Between the smooth discs of a one-piece rotor stand fixed rings that pump gas at up to 10 mbar. Each ring is two halves, slid in from the sides; please design the half.

Take the ring's mid-plane as datum. Disc faces run at +4.0 and -4.0 mm, 104 mm across (82 above the topmost ring), at 60,000 rpm, anticlockwise seen from above. They must clear the ring by 0.25 mm. The rotor's core is 32 mm across. Spacer rings of 109 mm bore (101.2 above the topmost ring) clamp the rim at +3.75 and -3.75, and a 113 mm skirt surrounds it.

Gas arrives at the rim above, must be carried in to the core, pass down, and be carried out again below. 9,000 halves a year.

The moving faces drag the gas, so the ring only has to steer it. Each side gets six spiral ribs. The upper ones lead inward in the direction of rotation, the lower ones outward.

I mill them from 6061 plate on both faces, as a butted pair. The ribs are 2.5 mm wide on a 2 mm web, which leaves channels 2.75 mm deep. They wrap through 200° and gain equal area with equal angle, so a channel is about 8 mm wide near the core and 4 mm at the rim, where a 3 mm cutter still passes.

The bore is 37 mm. Round the 32 mm core that leaves 271 mm² for the gas to drop through, about twice what the six channels offer there. The rim is the full 7.5 mm thick from 109 mm outward, to be clamped, and 112.94 mm outside to fit the skirt.

CAD program (CadQuery, mm):

```python
"""Spiral stator half. The disc above drags gas inward along the upper ribs, the disc below drags it outward again. The halves butt together."""

from math import cos, radians, sin, sqrt
import cadquery as cq

EDGE = 0.3
DISC_T = 3
DRAG_PITCH = 11
DRAG_GAP = 0.25
SPIRAL_BORE, WEB, RIBS, RIB_W = 37, 2, 6, 2.5
RIB_AT, RIB_FROM, RIB_TO, RIB_WRAP, RIB_ARCS = 10, 20.5, 50, 200, 5
DRAG_SPACER = DISC_T + 2 * DRAG_GAP
SPIRAL_T = DRAG_PITCH - DRAG_SPACER
DRAG_BORE = 109
DRAG_NEST_D = 113
NEST_PLAY = 0.06


def spiral():
    """A rib's middle line, of tangent arcs. It gains equal area with equal angle, so the channels narrow toward the rim."""
    def point(a):
        r = sqrt(RIB_FROM**2 + (RIB_TO**2 - RIB_FROM**2) * a / RIB_WRAP)
        return r * cos(radians(a)), -r * sin(radians(a))
    each = RIB_WRAP / RIB_ARCS
    line = cq.Workplane("XY").moveTo(*point(0)).threePointArc(point(each / 2), point(each))
    for i in range(2, RIB_ARCS + 1):
        line = line.tangentArcPoint(point(i * each), relative=False)
    return line


top, outside = SPIRAL_T / 2, DRAG_NEST_D - NEST_PLAY
half = (
    cq.Workplane("XZ")
    .polyline([
        (SPIRAL_BORE / 2, -WEB / 2),
        (DRAG_BORE / 2, -WEB / 2),
        (DRAG_BORE / 2, -top),
        (outside / 2 - EDGE, -top),
        (outside / 2, -top + EDGE),
        (outside / 2, top - EDGE),
        (outside / 2 - EDGE, top),
        (DRAG_BORE / 2, top),
        (DRAG_BORE / 2, WEB / 2),
        (SPIRAL_BORE / 2, WEB / 2),
    ])
    .close()
    .revolve(360, (0, 0, 0), (0, 1, 0))
)

rib = spiral().offset2D(RIB_W / 2).extrude(top)
for i in range(RIBS):
    upper = rib.rotate((0, 0, 0), (0, 0, 1), RIB_AT + i * 360 / RIBS)
    lower = upper.rotate((0, 0, 0), (1, 0, 0), 180)
    half = half.union(upper).union(lower)

half = half.intersect(
    cq.Workplane("XY").box(DRAG_NEST_D, 2 * DRAG_NEST_D, 2 * SPIRAL_T, centered=(False, True, True))
)

result = half
```
